A heating element ends in two steel pins, and each needs a screw terminal for a supply wire.

- The datum is the outer end face of a rubber seal, 6.6 mm across, centred on the pin. The terminal must keep this seal from creeping out.
- The pin is 2.7 mm across and projects 7 mm beyond the datum. The terminal must stay fixed to it for the heater's life.
- The wire has a ring terminal, 8 mm across, for a No. 8 screw (8-32 thread, 4.76 mm long). It must lie flat and clear of the pin.
- At least three full threads are needed.
- The terminal itself may reach at most 25 mm beyond the datum.
- Current is 0.83 A at 120 V. The pin runs near 95 °C in damp air.
- Required: 6,000 a year.

A flat strip beside the pin can be welded, tapped and butted against the seal in one piece. It is DC01 steel, 1.2 mm thick, 15 x 7.9 mm, nickel-plated against damp. Soft steel welds well and draws into a collar without splitting. A progressive die suits 6,000 a year.

A dimple 3 mm across and 0.8 mm high, 4 mm from the inner end, touches the pin and concentrates the welding current.

The sheet alone would hold only 1.2 / 0.794 = 1.5 threads. A collar drawn 1.2 mm up doubles that to three. Its centre is 11 mm from the seal, so its 5.4 mm outside clears the pin's end by 1.3 mm. Dimple and collar rise on the same side, leaving the other face for the ring terminal.

CAD program (build123d, mm):

```python
"""Terminal lug. Screw lug with a welding dimple and a tapped collar."""

from build123d import *

FOOT = (Align.CENTER, Align.CENTER, Align.MIN)
ONWARD = (Align.MIN, Align.CENTER)
LUG_L, LUG_W, LUG_T = 15, 7.9, 1.2
DIMPLE_AT, DIMPLE_D, DIMPLE_H = 4, 3, 0.8
COLLAR_AT = 11
COLLAR_H = 1.2
LUG_THREAD = 4.17

with BuildPart() as lug:
    with BuildSketch():
        RectangleRounded(LUG_L, LUG_W, LUG_T / 2, align=ONWARD)
    extrude(amount=LUG_T)
    for z, mode in ((LUG_T, Mode.ADD), (0, Mode.SUBTRACT)):
        with Locations((DIMPLE_AT, 0, z)):
            Cone(DIMPLE_D / 2 + DIMPLE_H, DIMPLE_D / 2, DIMPLE_H, align=FOOT, mode=mode)
    with Locations((COLLAR_AT, 0, 0)):
        Cylinder((LUG_THREAD + LUG_T) / 2, LUG_T + COLLAR_H, align=FOOT)
        Hole(LUG_THREAD / 2)

result = lug.part
```
